- Turns a thin lace back on itself at the edge of a fabric thigh wrap, so that a dial can tighten the wrap.
- Lace: 0.8 across; its two strands pass the guide's mouth 17 apart. Most slant there by up to 18 degrees; in one guide of each lace, a strand turns off by about a right angle, across the mouth, to reach the dial. In one of the two laces on each thigh, that strand also passes the next guide's mouth, and bends by about 35 degrees round the corner of its flange.
- Seat: cloth curved round the thigh, with a radius from 66 to 77 depending on where the guide sits. One design must suit all places.
- Fixing: to the cloth, by a method that survives washing and daily tightening.
- Load: up to 15 N in each strand, so 30 N along the cloth.
- Hands and clothes brush over it; sweat.
- 320 a year.

A sharp turn would wear the lace, so it runs round a half circle of 8.5 mm radius. The channel is 1.8 mm wide and 2.6 mm deep, and open underneath: the lace is laid in before the guide is fixed, and the cloth then closes it. A 1.9 mm roof keeps clothes off it.

The channel's edges are round at the mouth too: over a square one, the strand that turns off to the dial would bend sharply and wear. Under the roof, the two corners of the core that the lace runs round are rounded to 7 mm there, and the edges of the channel's outer walls to 2 mm. The flange's two corners beside the mouth are rounded to 4 mm in plan, for the strand that bends round one on its way to the dial. Hands and clothes brush over the hump, so its two corners at the mouth are rounded to 2 mm in plan, and its top edge to 1 mm all round.

30 N along the cloth wants to tip the guide, so a flange reaches 4 mm beyond the hump all round the curve. It is 1.3 mm thick, thin enough to stitch through, and is bonded first. A rim 0.8 mm higher runs round the flange's edge, so the thread lies in a groove and isn't rubbed.

The seat has a radius of 72 mm, the middle of the range, and the cloth makes up the rest.

It is sintered in PA12. 320 a year of so small a piece nest in a few builds, and the curved underside needs no support.

The model, in CadQuery:

```python
"""Lace guide. A sewing flange with a stitch groove, and a hump under which the lace turns back."""

import cadquery as cq

GUIDE_R, GUIDE_BODY_R, GUIDE_RUN, GUIDE_H, LACE_R, LACE_GROOVE = 16, 12, 9, 4.5, 8.5, (1.8, 2.6)
FLANGE_SEAT_R, SEW_FLANGE_T = 72, 1.3
CORE_ROUND, WALL_ROUND, FLANGE_ROUND, HUMP_ROUND, TOP_ROUND = 7, 2, 4, 2, 1  # in plan at the mouth; the last one round the hump's top edge


def curved_pad(outline, height, seat=FLANGE_SEAT_R):
    """An outline raised by height from a seat that curves like the thigh."""
    shell = (
        cq.Workplane("XZ", origin=(0, 50, -seat))
        .circle(seat + height)
        .circle(seat)
        .extrude(100)
    )
    return outline.intersect(shell)


def d_shape(radius, hollow=0, corner=0):
    shape = (
        cq.Workplane("XY", origin=(0, 0, -15))
        .moveTo(0, radius)
        .threePointArc((-radius, 0), (0, -radius))
        .lineTo(GUIDE_RUN, -radius)
        .lineTo(GUIDE_RUN, radius)
        .close()
        .extrude(30)
    )
    if corner:  # the outer corners at the mouth
        shape = shape.edges("|Z and >X").fillet(corner)
    if hollow:
        shape = shape.cut(d_shape(hollow))
    return shape


def channel(width):
    """The lace's way round the core. It opens out past the mouth, so that its walls end there in round edges."""
    r, past, core = LACE_R + width / 2, GUIDE_RUN + 2, d_shape(LACE_R - width / 2, corner=CORE_ROUND)
    return (
        cq.Workplane("XY", origin=(0, 0, -15))
        .moveTo(0, r)
        .threePointArc((-r, 0), (0, -r))
        .lineTo(GUIDE_RUN, -r)
        .lineTo(GUIDE_RUN, -GUIDE_R)
        .lineTo(past, -GUIDE_R)
        .lineTo(past, GUIDE_R)
        .lineTo(GUIDE_RUN, GUIDE_R)
        .lineTo(GUIDE_RUN, r)
        .close()
        .extrude(30)
        .edges("|Z")
        .edges(cq.selectors.BoxSelector((1, -GUIDE_BODY_R, -20), (past + 1, GUIDE_BODY_R, 20)))
        .fillet(WALL_ROUND)
        .cut(core)
    )


width, depth = LACE_GROOVE
flange = curved_pad(d_shape(GUIDE_R, corner=FLANGE_ROUND), SEW_FLANGE_T)
hump = curved_pad(d_shape(GUIDE_BODY_R, corner=HUMP_ROUND), GUIDE_H)
rim = curved_pad(d_shape(GUIDE_R, GUIDE_R - 1.5, FLANGE_ROUND), SEW_FLANGE_T + 0.8)
groove = curved_pad(channel(width), depth + 1, FLANGE_SEAT_R - 1).translate((0, 0, -1))

result = (
    hump.faces(">Z").edges().fillet(TOP_ROUND)  # hands and clothes brush over it
    .union(flange)
    .union(rim)
    .cut(groove)
)
```
